At a robot's elbow, a rocking piece passes the level from one link to the next. It turns on a 50 mm stub with two 50 × 80 × 20 mm tapered roller bearings; from that axis, a 40 mm pin for the rear link sits 320 mm away, 27.5° above level to the back, and one for the front link 315 mm away, 37° above level to the front. Both links run in one plane, whose covers leave room from 28.5 mm beyond it, and each pin is held over 56 mm. In an elbow crash the rear link pushes with 36 kN and the front pin takes about 13 kN; a harness guide also needs a place 132 mm forward of the axis and 168 above it. Weight here loads the shoulder, and the need is 300 a year.

Three bores in one flat triangle suit a sand casting laid flat, with the bores cast open. A356 keeps the weight at the elbow down.

The links run beside the crank, not in it. From the rear link's plane to the crank's middle it is 57.5 mm, so 36 kN bends and twists the rear arm with 2.1 kN m. The body is therefore 52 mm thick. The middle is an open window. The front half has 12 mm pockets on both sides; the rear half has them on the near side only and stays full on the other.

The bearings stand back to back against an 8 mm rib in the hub, which spreads their load centres against the tilt of the overhung links. Their outer rings are pressed in.

The worst pocket corner is the weak spot: I estimate 164 MPa, with yield at 165 after heat treatment. It has to be tested.

CAD program (CadQuery, mm):

```python
"""Bell crank. The hub's axis is x = z = 0, with -x forward and z up; the links' middle plane lies at y = 151.5."""

import math
import cadquery as cq


def polar(radius, angle, centre=(0, 0)):
    return (centre[0] + radius * math.cos(math.radians(angle)), centre[1] + radius * math.sin(math.radians(angle)))


REAR_LEVER = polar(320, 27.5)  # from the hub's axis to the rear pin
FRONT_LEVER = polar(315, 143)  # from the hub's axis to the front pin
DRAFT, POCKET_DRAFT = 1.5, 6
LEAD = 0.8  # lead-in of seats and spigots
THREAD_PITCH = {5: 0.8, 6: 1}
PRESS = 0.03  # interference of the cups in the crank's hub

LINK_LAND, LINK_EYE = 40, 47
HUB_RACE, HUB_EYE = 80, 60  # 32010 back to back: load centres 44 apart take the links' 200 N m of tilt with 4.5 kN
HUB_SHOULDER = 72  # bore of what bears on a cup; it clears the cage
HUB_RIB = 8  # between the cups of a pair that stands back to back
HUB_CIRCLE = 99
COVER_THICK = 5
BOSS_D, BOSS_NEAR, BOSS_FAR = 82, 66, 122  # the pin bosses at the links' other ends; the crank's are as wide and as long
EYE_NEAR = BOSS_FAR + COVER_THICK + 1
EYE_FAR = EYE_NEAR + LINK_EYE
CRANK_NEAR = EYE_FAR + COVER_THICK + 1
CRANK_FAR, HUB_FAR = CRANK_NEAR + BOSS_FAR - BOSS_NEAR, CRANK_NEAR + HUB_EYE
CAP_CIRCLE = 61
CRANK_THICK = 52  # the elbow's upper stop bears on the crank
CRANK_HUB, CRANK_POCKET = 124, 12
CRANK_WINDOW = [(150, 101, 3), (-135, 128, 5), (0, 58, 25)]
GUIDE_AT, GUIDE_TURN = (-132, 240, 168), 75  # the pad of the ring that the elbow's loop slides through, and the loop's heading there
GUIDE_WIDE = 34
GUIDE_PITCH = 76
CRANK_PARTING = (CRANK_NEAR + CRANK_FAR) / 2


def ring(centre, circle, count, start=0):
    return [polar(circle / 2, start + 360 * k / count, centre) for k in range(count)]


def outline(points):
    """A polygon; a corner's third number is its own radius."""
    if sum(a[0] * b[1] - a[1] * b[0] for a, b in zip(points, [*points[1:], points[0]])) < 0:
        points = points[::-1]
    sketch = cq.Sketch().polygon([p[:2] for p in [*points, points[0]]])
    for x, z, r in points:
        sketch = sketch.reset().vertices(cq.selectors.NearestToPointSelector((x, z, 0))).fillet(r)
    return sketch.reset()


def disc(d, at=(0, 0)):
    return cq.Sketch().push([at]).circle(d / 2).reset()


def rising(face, start, end, taper=DRAFT, edge=0):
    """A face drawn as (x, z), raised from one y to another; it narrows on its way."""
    solid = cq.Workplane("XZ", origin=(0, start, 0)).placeSketch(face).extrude(abs(end - start), taper=taper)
    if edge:
        solid = solid.faces("<Y").edges().fillet(edge)
    return solid if end < start else solid.mirror("XZ", (0, start, 0))


def slab(face, near, far, parting, edge=0):
    """A face drawn as (x, z), drafted from the parting to both sides."""
    return rising(face, parting, near, DRAFT, edge).union(rising(face, parting, far, DRAFT, edge))


def spun(profile):
    """A profile of (radius, y) turned about Y."""
    return cq.Workplane("XY").polyline(profile).close().revolve(360, (0, 0, 0), (0, 1, 0))


def tapped(way, y, points, size, thread):
    """Tapped holes in a face at y that looks along +Y (1) or -Y (-1)."""
    d = round(size - THREAD_PITCH[size] + 0.01, 1)
    depth = thread + 2 * THREAD_PITCH[size]
    tool = spun([(0, -depth - d / 2 * math.tan(math.radians(20))), (d / 2, -depth), (d / 2, -thread),
                 (size / 2, -thread), (size / 2, 0.01), (0, 0.01)])
    if way < 0:
        tool = tool.mirror("XZ")
    return cq.Workplane("XY").newObject([tool.val().translate(cq.Vector(x, y, z)) for x, z in points])


def crank_body():
    (rx, rz), (fx, fz), near, far = REAR_LEVER, FRONT_LEVER, CRANK_PARTING - CRANK_THICK / 2, CRANK_PARTING + CRANK_THICK / 2
    shape = [(18, -52, 20), (rx + 22, rz - 28, 14), (rx + 8, rz + 32, 14), (70, 138, 600), (fx - 4, fz + 34, 14), (fx - 26, fz - 22, 14), (-34, -44, 20)]
    rear_tie = [(20, 119, 6), (rx - 48, rz - 22, 8), (rx - 48, rz + 6, 8), (110, 139, 300), (20, 143, 6)]
    front_tie = [(-10, 123, 6), (-10, 146, 6), (fx + 52, fz + 4, 7), (fx + 50, fz - 20, 7), (-135, 142, 80)]
    rear_arm = [(72, 1, 9), (rx - 44, rz - 54, 16), (rx - 52, rz - 33, 6), (rx - 110, rz - 51, 60), (50, 62, 9)]
    front_arm = [(-70, 6, 9), (-42, 62, 9), (fx + 96, fz - 64, 40), (fx + 46, fz - 34, 5), (fx + 34, fz - 56, 7)]

    body = slab(outline(shape), near, far, CRANK_PARTING, 3)
    for y in (near, far):
        body = body.cut(rising(outline(CRANK_WINDOW), y, CRANK_PARTING, 2))

    # cast pockets; the rear half is full on its far side
    for points, ways in ((front_tie, (-1, 1)), (front_arm, (-1, 1)), (rear_tie, (-1,)), (rear_arm, (-1,))):
        for way in ways:
            start = CRANK_PARTING + way * (CRANK_THICK / 2 + 0.01)
            end = CRANK_PARTING + way * (CRANK_THICK / 2 - CRANK_POCKET)
            body = body.cut(rising(outline(points), start, end, POCKET_DRAFT, 4))

    guide = (
        cq.Sketch()
        .push([GUIDE_AT[::2]])
        .rect(GUIDE_WIDE, GUIDE_PITCH + 22, GUIDE_TURN)
        .reset()
        .vertices()
        .fillet(10)
        .reset()
    )
    body = body.union(rising(guide, far - CRANK_POCKET - 1, GUIDE_AT[1], POCKET_DRAFT, 2))

    for centre, d, end in (((0, 0), CRANK_HUB, HUB_FAR), (REAR_LEVER, BOSS_D, CRANK_FAR), (FRONT_LEVER, BOSS_D, CRANK_FAR)):
        body = body.union(slab(disc(d, centre), CRANK_NEAR, end, CRANK_PARTING))
    return body


def make_crank():
    crank = crank_body()

    # cup seats on both sides of the rib, and the cover screws
    seat, shoulder = (HUB_RACE - PRESS) / 2, HUB_SHOULDER / 2
    depth = (HUB_EYE - HUB_RIB) / 2
    crank = crank.cut(spun([
        (0, CRANK_NEAR), (seat + LEAD, CRANK_NEAR), (seat, CRANK_NEAR + LEAD), (seat, CRANK_NEAR + depth),
        (shoulder, CRANK_NEAR + depth), (shoulder, HUB_FAR - depth),
        (seat, HUB_FAR - depth), (seat, HUB_FAR - LEAD), (seat + LEAD, HUB_FAR), (0, HUB_FAR),
    ]))
    for way, y in ((1, HUB_FAR), (-1, CRANK_NEAR)):
        crank = crank.cut(tapped(way, y, ring((0, 0), HUB_CIRCLE, 6), 5, 12.5))

    # the pin bore and the cap screws of the pin bosses
    pin = LINK_LAND / 2
    pin_bore = spun([(0, CRANK_NEAR), (pin, CRANK_NEAR), (pin, CRANK_FAR - LEAD), (pin + LEAD, CRANK_FAR), (0, CRANK_FAR)])
    for lever in (REAR_LEVER, FRONT_LEVER):
        crank = crank.cut(pin_bore.translate((lever[0], 0, lever[1])))
        crank = crank.cut(tapped(1, CRANK_FAR, ring(lever, CAP_CIRCLE, 6, 30), 5, 12))

    # guide screws
    return crank.cut(tapped(1, GUIDE_AT[1], ring(GUIDE_AT[::2], GUIDE_PITCH, 2, 90 + GUIDE_TURN), 6, 14))


result = make_crank()
```
